- A ring on the front of a robot's elbow that supports the bearing of the rolling forearm and clamps the roll reducer down.
- Datum: front face of the reducer's flange, 84 mm across and 7 thick, with twelve M3 clearance holes on a 74 mm circle. The elbow's threads, 8.5 deep, start behind it. The flange stands in a recess 84.5 mm across, and the elbow's nose round it, 98 mm across, ends 0.5 mm behind the datum.
- The reducer's body, 64 mm across, rises 12 mm from the datum.
- Bearing 50 x 65 x 7: its rear face lies 13.35 mm ahead of the datum, give or take 0.15. The reducer alone must fix the forearm lengthwise. Only the outer ring may be touched, outside 61 mm.
- A flat seal carrier, 95 mm across, closes the front with six M4 screws on an 85 mm circle.
- The reducer's peak reaction is 43 N m. Coolant splash outside.
- 300 a year.

Everything here shares one axis, so the piece is turned from 6061-T6 and then drilled. It is 95 mm across, like the carrier, and 20.5 mm long. The rear bore of 64 mm centres on the reducer's body.

The bearing's seat is 65 mm wide and 7.3 deep for a 7 mm ring. That leaves 0.15 mm at each side, so the ring slides and doesn't fight the reducer over the forearm's place. The lip behind it is only 0.9 mm thick, enough because it carries no thrust.

Twelve M3 screws pass through housing and flange into the elbow. Their heads are sunk 4.5 mm because the carrier lies over them. At 3.5 kN each, friction holds 12 x 3500 x 0.15 x 0.037 = 233 N m against 43. The six M4 threads sit midway between these holes. A fine V groove runs round the outside.

Left as bare metal, the housing's two joints would let coolant creep in to the bearing and the elbow. The drawing therefore calls for silicone flange sealant in both, as the anaerobic kind doesn't cure reliably in so wide a gap: a 1.5 mm bead on the elbow's nose, which fills the 0.5 mm gap behind the housing, and a thin one on the front face, which winds outside the M3 heads and inside the M4 threads, so that none reaches the bearing. A plain circle won't do: it would have only 42.5 - 2 - 37 - 3 = 0.5 mm of land between them.

The model, in FreeCAD:

```python
"""Roll housing."""

import math

import FreeCAD as App
import Part
from FreeCAD import Vector

LEAD_IN = 0.5
PITCH = {3: 0.5, 4: 0.7, 5: 0.8, 6: 1, 8: 1.25}
CLEARANCE = {3: 3.4, 4: 4.5, 5: 5.5, 6: 6.6, 8: 9}
COUNTERBORE = {3: 6, 4: 8, 5: 9.5, 6: 11, 8: 14}


def polar(radius, angle):
    return radius * math.cos(math.radians(angle)), radius * math.sin(math.radians(angle))


def ring(circle, count, start=0):
    return [polar(circle / 2, start + 360 * k / count) for k in range(count)]


def spots(height, points):
    return [Vector(x, y, height) for x, y in points]


def turned(profile):
    """The solid of revolution of a half section (radius, height) about the z axis."""
    points = [Vector(radius, 0, height) for radius, height in profile]
    face = Part.Face(Part.makePolygon(points + points[:1]))
    return face.revolve(Vector(0, 0, 0), Vector(0, 0, 1), 360)


def drilled(shape, places, d, depth):
    return shape.cut([Part.makeCylinder(d / 2, depth, p, Vector(0, 0, -1)) for p in places])


def tapped(shape, places, m, depth):
    """Threads at their major diameter, with three pitches of core hole below."""
    shape = drilled(shape, places, m, depth)
    return drilled(shape, places, m - PITCH[m], depth + 3 * PITCH[m])


HOLLOW_CIRCLE, HOLLOW_COUNT, HOLLOW_SCREW, HOLLOW_BODY = 74, 12, 3, 64
BEARING_OUTER, BEARING_WIDE = 65, 7
BEARING_LIP = 61  # the bore of a shoulder that touches the outer ring only
ROLL_HOUSING = 95
HOUSING_L = 20.5
SEAL_CIRCLE = 85
SEAL_SCREWS = 6
LINE_BACK, LINE_DEEP, LINE_WIDE = 4.5, 0.7, 0.8  # the fine V groove behind the seam with the seal carrier
C = LEAD_IN
HOUSING_LIP = BEARING_LIP / 2
HOUSING_FLOAT = 0.15  # on each side of the bearing's outer ring, which slides in its seat, so that the reducer alone sets the forearm's place
HOUSING_SEAT = HOUSING_L - BEARING_WIDE - 2 * HOUSING_FLOAT

r, z, half = ROLL_HOUSING / 2, HOUSING_L - LINE_BACK, LINE_WIDE / 2
HOUSING_PROFILE = [(HOLLOW_BODY / 2 + C, 0), (r - 1, 0), (r, 1),
                   (r, z - half), (r - LINE_DEEP, z), (r, z + half),
                   (r, HOUSING_L - C), (r - C, HOUSING_L),
                   (BEARING_OUTER / 2 + C, HOUSING_L), (BEARING_OUTER / 2, HOUSING_L - C), (BEARING_OUTER / 2, HOUSING_SEAT), (HOUSING_LIP, HOUSING_SEAT),
                   (HOUSING_LIP, HOUSING_L - BEARING_WIDE - 1.2), (HOLLOW_BODY / 2, HOUSING_L - BEARING_WIDE - 1.2), (HOLLOW_BODY / 2, C)]
HOUSING_BOLTS, HOUSING_SUNK = spots(HOUSING_L, ring(HOLLOW_CIRCLE, HOLLOW_COUNT)), 4.5
SEAL_SPOTS = ring(SEAL_CIRCLE, SEAL_SCREWS, 15)  # both joints get silicone flange sealant; the front bead winds inside these threads and outside the M3 heads

housing = turned(HOUSING_PROFILE)
housing = drilled(housing, HOUSING_BOLTS, CLEARANCE[HOLLOW_SCREW], HOUSING_L)
housing = drilled(housing, HOUSING_BOLTS, COUNTERBORE[HOLLOW_SCREW], HOUSING_SUNK)
housing = tapped(housing, spots(HOUSING_L, SEAL_SPOTS), 4, 9)

result = housing
Part.show(result)
```
